- Covers the port lock on the outside of an underwater adapter, guides its controls and stops their travel.
- Datum: flat pad, 44 x 22 mm, z = 0; spindle axis at its centre; x along the pad.
- Three M2.5 threads: (17, 0) and (−9.6, ±6.7).
- Spindle: disc 14.4 mm across up to z = 2.0, with a 3.2 mm round ear at radius 8 that turns from +y through +x to −y and must stop after 180°; 9 mm collar above.
- Lever: 14 mm wide, reaching 20 mm from its hinge toward +x, lying from z = 3.3 to 8.5, with a 2.5 mm bevel under its tip; hinge at z = 5.9. Folded, it must not turn; upright, it turns. Its corners sweep up to radius 7.6 on the way up. Its 2 mm hinge screw goes in from the lower side, −y.
- Button at x = −15: 5.8 mm stem, 7.2 mm flange with a nose toward the spindle, pressed 2.2 mm.
- 0.5 N·m against the stops; salt water, must rinse out.
- 600 a year.

Two levels of pockets do the work. From below, a recess 2.2 mm deep holds the disc and the button's flange, and a curved track at radius 8 stops the ear at each end of the half turn; 0.5 N·m is only 62 N there. From above, a 14.6 mm trough traps the folded lever, and a 15.6 mm round well lets it turn once upright. The trough runs out at the end, so a fingernail gets under the lever's bevel; the rest of the lever lies only 0.1 mm above the floor. Only 1 mm of floor separates the levels.

It is 6061-T6, milled from bar and anodised, 8.5 mm high so the lever lies flush. A 10 mm dish guides the finger to the button.

Salt must not stay inside. Rinse water enters through a hole in the trough's floor, passes the disc and spring, and leaves by two 3 mm slots on the lower side. A 2.5 mm hole there admits the hinge screw.

CAD program (CadQuery, mm):

```python
"""Lock housing."""

import math

import cadquery as cq

pad_l = 44
pad_h = 22
pad_corner = 4
housing_t, housing_round, seam_bevel = 8.5, 2, 0.3
screw_hole, screw_head, screw_well_d = 2.9, 5.6, 6
lock_screws = [(17, 0), (-9.6, 6.7), (-9.6, -6.7)]
floor_z, well_d, trough_w, pin_way_d = 3.2, 15.6, 14.6, 2.5
drain_w, drain_x = 3, 3.5
washer_t = 0.5
disc_r = 7.2
disc_t = 1.5
disc_play = 0.2
ear_r, ear_d, ear_root, lock_turn = 8, 3.2, 1.6, 180
collar_d = 9
lever_t = 5.2
button_x = -15
button_d = 6
dish_d = 10
button_flange_d = 7.2
nose_l = 5.4
recess_top = washer_t + disc_t + disc_play
pin_z = housing_t - lever_t / 2
pocket_d = button_flange_d + 0.5
collar_hole = collar_d + 0.5


def arc_slot(radius, angle, width):
    """A round-ended arc, even about the x axis."""
    a = math.radians(angle / 2)
    c, s = math.cos(a), math.sin(a)
    inner, outer = radius - width / 2, radius + width / 2
    tip_x = radius * c - width / 2 * s
    tip_y = radius * s + width / 2 * c
    return (
        cq.Workplane("XY")
        .moveTo(outer * c, -outer * s)
        .threePointArc((outer, 0), (outer * c, outer * s))
        .threePointArc((tip_x, tip_y), (inner * c, inner * s))
        .threePointArc((inner, 0), (inner * c, -inner * s))
        .threePointArc((tip_x, -tip_y), (outer * c, -outer * s))
        .close()
    )


def nosed(width, x=0):
    """The button's flange, whose nose reaches the spindle's disc, or the room for it."""
    return cq.Workplane("XY").moveTo(x + nose_l / 2, 0).slot2D(nose_l + width, width)


def disc_recess():
    """Room under the housing for the disc and the button's flange, and the track whose ends stop the ear."""
    return (
        cq.Workplane("XY")
        .circle(disc_r + 0.2)
        .extrude(recess_top)
        .union(arc_slot(ear_r, lock_turn - 2, ear_d + 0.4).extrude(recess_top))
        .edges("|Z")
        .edges("<X")
        .fillet(ear_root)
        .union(nosed(pocket_d, button_x).extrude(recess_top))
    )


def trough():
    """The lever lies in the straight part, whose end is open to a fingertip, and turns in the round one."""
    return (
        cq.Workplane("XY", origin=(0, 0, floor_z))
        .circle(well_d / 2)
        .extrude(housing_t)
        .moveTo(pad_l / 2, 0)
        .rect(pad_l, trough_w)
        .extrude(housing_t)
    )


top = cq.Workplane("XY", origin=(0, 0, housing_t))
floor = cq.Workplane("XY", origin=(0, 0, floor_z))

housing = (
    cq.Workplane("XY")
    .rect(pad_l, pad_h)
    .extrude(housing_t)
    .edges("|Z")
    .fillet(pad_corner)
    .faces(">Z")
    .edges()
    .fillet(housing_round)
    .faces("<Z")
    .edges()
    .chamfer(seam_bevel)
    .cut(disc_recess())
    .cut(trough())
)
housing = housing.copyWorkplane(top).pushPoints([(0, 0)]).hole(collar_hole)
housing = housing.copyWorkplane(top).pushPoints([(button_x, 0)]).cskHole(button_d, dish_d, 120)
housing = housing.cut(floor.pushPoints(lock_screws).circle(screw_well_d / 2).extrude(housing_t))
housing = housing.copyWorkplane(floor).pushPoints(lock_screws).cskHole(screw_hole, screw_head, 90)

# rinse water goes in by the trough's floor, past disc and spring, and out by two slots
housing = housing.copyWorkplane(top).pushPoints([(ear_r, 0)]).hole(screw_hole)
housing = housing.cut(
    cq.Workplane("XY")
    .pushPoints([(button_x, -pad_h / 2), (drain_x, -pad_h / 2)])
    .rect(drain_w, pad_h)
    .extrude(recess_top)
)

# the hinge pin is screwed in and out through this hole
housing = housing.cut(
    cq.Workplane("XZ", origin=(0, 0, pin_z)).circle(pin_way_d / 2).extrude(pad_h)
)

result = housing
```
